Job: a removable hatch in the side of a robot's base, carrying the battery that keeps the encoders alive. The fitter takes it out with the robot switched on and changes the pack, so battery and electronics must come away with it.

From the centre of the opening, x across and y up: the opening is 72 × 130 mm. Six M6 holes in the flat face round it are at (±45,±74) and (±45,0), and a 1.5 mm rubber gasket lies between. The face has room for 109 × 175 mm.

On the inner side go a circuit board of 80 × 56 mm, held on four press-in standoffs with 4.2 mm necks on 70 × 46 mm, and a battery clip. The clip with its pack covers 58 × 39 mm and has two M4 threads 28 mm apart on its long centre line. Both must pass through the opening.

Splashed coolant, IP54. We build 1,500 a year.

Everything mounts on one flat plate, so the hatch is laser-cut from 4 mm S235 and powder-coated. The plate stays flat on its gasket between six screws and is thick enough to hold the pressed standoffs.

The opening decides the arrangement. Side by side, the board and clip would need at least 56 + 39 = 95 mm of width, and there are only 72 mm. So the board stands upright above, centred at y 20, and the clip lies across below it, at y −41. Together they take 120.5 mm of the 130 mm height and pass through with about 4.5 mm to spare at each end.

The plate is 108 × 166 mm with 8 mm corners. That leaves an 18 mm band all round for gasket and screws. Its holes are 6.6 mm for the M6, 4.2 mm for the standoffs and 4.5 mm for the clip's screws, which need sealing washers because those holes go right through. The standoffs' holes go right through too, so the standoffs must be the blind kind, closed at the plate's outer face; an open thread would let coolant in to the board.

The part in build123d (millimetres):

```python
"""Battery hatch."""

import math
from typing import NamedTuple
from build123d import *

UP = Location()
RIGHT = Rot(90, 0, 0)
LEFT = Rot(-90, 0, 0)
ASTERN = Plane((0, 0, 0), (0, -1, 0), (-1, 0, 0)).location
PITCH = {3: 0.5, 4: 0.7, 5: 0.8, 6: 1, 8: 1.25, 10: 1.5, 12: 1.75, 16: 2, 20: 2.5}
TAP_DRILL = {3: 2.5, 4: 3.3, 5: 4.2, 6: 5, 8: 6.8, 10: 8.5, 12: 10.2, 16: 14}
CLEARANCE = {3: 3.4, 4: 4.5, 5: 5.5, 6: 6.6, 8: 9, 10: 11, 12: 13.5, 16: 17.5, 20: 22}
DRILL_POINT = 140
WINDOW_CORNER = 3


def tan(degrees):
    return math.tan(math.radians(degrees))


def corners(width, height):
    return tuple((x * width / 2, y * height / 2) for x, y in ((1, 1), (-1, 1), (-1, -1), (1, -1)))


def lift(z):
    return Pos(0, 0, z)


def spin(degrees):
    return Rot(0, 0, degrees)


class Bolts(NamedTuple):
    """Screws of one joint. place is on the tapped piece's face, z toward the heads; grip runs from there to the heads."""
    place: Location
    spots: tuple
    size: int
    length: float
    grip: float
    sunk: float = 0  # depth of the counterbores
    through: float = 0  # the tapped hole opens into a room this deep
    head: str = "ISO4762"
    point: int = DRILL_POINT

    def on(self, frame):
        return self._replace(place=frame * self.place)

    @property
    def pitch(self):
        return PITCH[self.size]

    @property
    def thread(self):
        usual = math.ceil(self.length - self.grip + 2 * self.pitch)
        return self.through if 0 < self.through <= usual + 3 * self.pitch else usual

    @property
    def drilled(self):
        return self.through or math.ceil(self.thread + 2 * self.pitch)

    @property
    def name(self):
        return f"{self.head} M{self.size}x{self.length}"


class Leaf(NamedTuple):
    """A flat part of a sheet piece: outline (x, y[, corner radius]), holes (x, y, d), windows (x, y, width, height)
    and flanges (from, to, leaf), each folded up square along an edge that has the metal on its left."""
    outline: tuple
    holes: tuple = ()
    windows: tuple = ()
    flanges: tuple = ()


def box_outline(x0, y0, x1, y1, radius):
    return ((x0, y0, radius), (x1, y0, radius), (x1, y1, radius), (x0, y1, radius))


def holes_for(spots, d):
    return tuple((x, y, d) for x, y in spots)


def spots_on(place, spots):
    return tuple(tuple((place * Pos(*spot)).position)[:2] for spot in spots)


BOX_BACK = 382
BOX_WIDE = 272
GASKET_SQUEEZE = 0.8
PANEL_GASKET = 1.5
BOX_FACE = Pos(-BOX_BACK, 0, 115) * ASTERN
SQUEEZED = PANEL_GASKET * GASKET_SQUEEZE  # thickness of the hatch's gasket once the screws have squeezed it
PANEL_THICK = 4
PANEL_SCREWS = Bolts(BOX_FACE, corners(236, 176) + ((0, 88), (0, -88), (118, 0), (-118, 0)), 6, 16, SQUEEZED + PANEL_THICK, head="ISO7380")
HATCH_FACE, HATCH_SIZE, HATCH_WINDOW = Pos(-312, BOX_WIDE / 2 + 1, 117) * LEFT * spin(180), (108, 166), (72, 130)
HATCH_SCREWS = PANEL_SCREWS._replace(place=HATCH_FACE, spots=corners(90, 148) + ((45, 0), (-45, 0)))
BOARD_AT = Pos(0, 20) * spin(-90)
STANDOFF = (4.2, 12)
BOARD_SPOTS = corners(70, 46)
BATTERY_AT = Pos(0, -41) * spin(90)
SCREW_SEAL = (4.2, 8, 1)
BATTERY_SCREWS = Bolts(BATTERY_AT, ((0, 14), (0, -14)), 4, 10, PANEL_THICK + SCREW_SEAL[2])
HATCH_GASKET = Leaf(box_outline(-HATCH_SIZE[0] / 2, -HATCH_SIZE[1] / 2, HATCH_SIZE[0] / 2, HATCH_SIZE[1] / 2, 8), holes_for(HATCH_SCREWS.spots, CLEARANCE[6]), ((0, 0, *HATCH_WINDOW),))
HATCH_LEAF = Leaf(HATCH_GASKET.outline, HATCH_GASKET.holes + holes_for(spots_on(BOARD_AT, BOARD_SPOTS), STANDOFF[0]) + holes_for(spots_on(BATTERY_AT, BATTERY_SCREWS.spots), CLEARANCE[4]))


def outline(points):
    """A polygon; a third number rounds that corner."""
    with BuildSketch() as shape:
        Polygon(*[p[:2] for p in points], align=None)
        for x, y, *radius in points:
            if radius and radius[0]:
                fillet(shape.vertices().sort_by_distance((x, y, 0))[0], radius[0])
    face = shape.sketch.face()
    return face if face.normal_at().Z > 0 else -face


def pull(face, place, amount, mode=Mode.ADD, taper=0):
    """Extrudes a face from place along its z axis."""
    extrude(place * face, abs(amount), dir=Plane(place).z_dir * math.copysign(1, amount), taper=taper, mode=mode)


def rectangle(width, height, radius=0):
    return outline(box_outline(-width / 2, -height / 2, width / 2, height / 2, radius))


def sink(points, place, spots):
    """Cuts one hole of that half section at each spot."""
    hole = Solid.revolve(RIGHT * outline(points), 360, Axis.Z)
    add([place * Pos(x, y) * hole for x, y in spots], mode=Mode.SUBTRACT)


def point_of(d, angle=DRILL_POINT):
    return d / 2 / tan(angle / 2)


def tapped(bolts):
    r, core = bolts.size / 2, TAP_DRILL[bolts.size] / 2
    if bolts.thread == bolts.through:
        return sink(((0, 0), (r, 0), (r, -bolts.thread), (0, -bolts.thread)), bolts.place, bolts.spots)
    sink(((0, 0), (r, 0), (r, -bolts.thread), (core, -bolts.thread), (core, -bolts.drilled), (0, -bolts.drilled - point_of(2 * core, bolts.point))), bolts.place, bolts.spots)


def leaf_face(leaf):
    with BuildSketch() as shape:
        add(outline(leaf.outline))
        for x, y, d in leaf.holes:
            with Locations((x, y)):
                Circle(d / 2, mode=Mode.SUBTRACT)
        for x, y, width, height in leaf.windows:
            with Locations((x, y)):
                RectangleRounded(width, height, WINDOW_CORNER, mode=Mode.SUBTRACT)
    return shape.sketch.face()


def edge_frame(a, b):
    """At the end b of a flange's edge: x back along the edge, y out of the metal."""
    return Pos(*b) * spin(math.degrees(math.atan2(a[1] - b[1], a[0] - b[0])))


def flange_frame(leaf, index, thick):
    """The outer face of a flange; the inner bend radius is one thickness."""
    a, b, _ = leaf.flanges[index]
    return edge_frame(a, b) * Pos(0, 2 * thick, 2 * thick) * RIGHT


def fold(leaf, thick):
    pull(leaf_face(leaf), UP, thick)
    for index, (a, b, flange) in enumerate(leaf.flanges):
        edge, long = edge_frame(a, b), math.dist(a, b)
        revolve(edge * RIGHT * Pos(long / 2, thick / 2) * rectangle(long, thick), Axis((edge * lift(2 * thick)).position, Plane(edge).x_dir), 90)
        pull(leaf_face(flange), flange_frame(leaf, index, thick), thick)


leaf = HATCH_LEAF
thick = PANEL_THICK
taps = ()

with BuildPart() as piece:
    fold(leaf, thick)
    for bolts in taps:
        tapped(bolts)

result = piece.part
```
